Please design the small shaft that takes one motor's drive into the robot's wrist. Measure from the gear-side face of the rear bearing, forward positive. Both bearings are 20 × 42 × 12 mm: one from −12 to 0, the other from 53 to 65. A 20 × 37 × 7 seal sits from −23 to −16, with oil in front of it. The mating wheel has 36 teeth of module 2, stands 60 mm away and spans 20 to 32.

From behind comes a drive shaft with a splined socket: 17 teeth, module 1, 19 mm outside, mouth at −27, floor at −61. It is pushed on blind, must stay on by itself, and must come off with a firm pull. The socket has a 19.8 mm recess in its last 3 mm; from there the ends of its teeth slope at 45° to their 15.2 mm bore, which they reach at −55.7. Peak torque is 16 N m, top speed 6,900 rpm. Yearly need: 1,500.

A 60 mm centre distance and 36 teeth of module 2 leave 24 teeth for this side. Their 52 mm tip circle is far larger than the 20 mm journals, but I still make shaft and pinion in one piece: there is no key to work loose at 6,900 rpm.

It is turned from 16MnCr5, hobbed and case-hardened, and the journals are ground. The flanks are then ground outside. The teeth are 14 mm wide, 1 mm more than the wheel on each side, so axial play costs no contact. The 26 mm body forms the shoulders for both bearings.

The tail carries the spline. In front of its teeth the hob runs out into a 14 mm neck, the weakest section under torque: 16 × 16,000 / (π × 14³) = 30 MPa. A groove near the 16 mm nose takes a round-wire snap ring, which closes as the socket's teeth pass and opens behind their sloping ends. At a firm pull the slope closes it again.

The part in CadQuery (millimetres):

```python
"""A5 pinion shaft, along z with forward positive. The brief's datum, the rear bearing's gear-side face, is at z = -487 (PLATE_X)."""

import math
import cadquery as cq


def polar(r, angle):
    return r * math.cos(math.radians(angle)), r * math.sin(math.radians(angle))


LEAD = 0.8
PRESS = 0.01
WEB_X = -434
PLATE_X = -487
PLATE_BACK = -510
MODULE = 2
PINION_TEETH = 24
GEAR_WIDTH = 12
BACKLASH = 0.12
WHEEL_X = {"A4": -450, "A5": -467, "A6": -484}
CARDAN_D = 20
JOINT_BORE = 34
JOINT_GAP = 4
SPLINE_MODULE, SPLINE_TEETH, SPLINE_LENGTH, SPLINE_PLAY = 1, 17, 21, 0.04  # the drive shaft's socket snaps onto this spline; the length runs from the tail's end to the neck
SNAP_RING = (16, 14.2, 1.6)  # DIN 7993 A: the nose that it is pushed over, its bore, its wire
SPLINE_D = SPLINE_MODULE * (SPLINE_TEETH + 2)


def groove_ring(at, root, width):
    return cq.Workplane("XY", origin=(0, 0, at)).circle(root / 2 + 10).circle(root / 2).extrude(width)


def tooth_gaps(count, z0, z1, module=MODULE, backlash=BACKLASH):
    """Involute gaps, 20 degrees, with a tooth on +x."""
    pitch, angle = module * count / 2, math.radians(20)
    base, root, tip = pitch * math.cos(angle), pitch - 1.25 * module, pitch + module + 0.2
    involute = lambda a: math.tan(a) - a
    half = lambda r: math.degrees(math.pi / 2 / count + backlash / 2 / pitch - involute(angle) + involute(math.acos(min(1, base / r))))
    radii = (base, (base + tip) / 2, tip)
    right, left = [[polar(r, side * half(r)) for r in radii] for side in (-1, 1)]
    feet = [polar(root, side * half(root)) for side in (-1, 1)]
    gap = (
        cq.Workplane("XY", origin=(0, 0, z0))
        .moveTo(*feet[0])
        .lineTo(*right[0])
        .threePointArc(right[1], right[2])
        .lineTo(*left[2])
        .threePointArc(left[1], left[0])
        .lineTo(*feet[1])
        .threePointArc((root, 0), feet[0])
        .close()
        .extrude(z1 - z0)
        .val()
    )
    return cq.Workplane("XY").polarArray(0, 180 / count, 360, count).eachpoint(lambda loc: gap.moved(loc))


PINION_TAIL = PLATE_BACK - JOINT_GAP - JOINT_BORE
SPLINE_NECK = (PINION_TAIL + SPLINE_LENGTH, 14, 14)  # the hob runs out here
SNAP_GROOVE = (PINION_TAIL + 3, 11.8, 1.8)  # the ring closes into it while the socket's teeth pass over


def pinion_profile(axis):
    journal, middle, tip, end = (CARDAN_D + PRESS) / 2, 13, MODULE * (PINION_TEETH + 2) / 2, WEB_X + 12
    start, stop = WHEEL_X[axis] - 1, WHEEL_X[axis] + GEAR_WIDTH + 1
    nose, teeth = SNAP_RING[0] / 2, SNAP_GROOVE[0] + SNAP_GROOVE[2]
    tail = [(nose - 1, PINION_TAIL), (nose, PINION_TAIL + 1), (nose, teeth), (SPLINE_D / 2, teeth + 1.5), (SPLINE_D / 2, PLATE_BACK - 3), (journal, PLATE_BACK - 1)]
    return [(0, PINION_TAIL), *tail, (journal, PLATE_X), (middle, PLATE_X), (middle, start), (tip, start), (tip, stop),
            (middle, stop), (middle, WEB_X), (journal, WEB_X), (journal, end - LEAD), (journal - LEAD, end), (0, end)]


axis = "A5"

result = (
    cq.Workplane("XZ")
    .polyline(pinion_profile(axis))
    .close()
    .revolve(360, (0, 0, 0), (0, 1, 0))
    .cut(tooth_gaps(PINION_TEETH, WHEEL_X[axis] - 2, WHEEL_X[axis] + GEAR_WIDTH + 2))
    .cut(groove_ring(*SNAP_GROOVE))
    .cut(groove_ring(*SPLINE_NECK))
    .cut(tooth_gaps(SPLINE_TEETH, PINION_TAIL - 1, SPLINE_NECK[0] + 1, SPLINE_MODULE, SPLINE_PLAY))
)
```
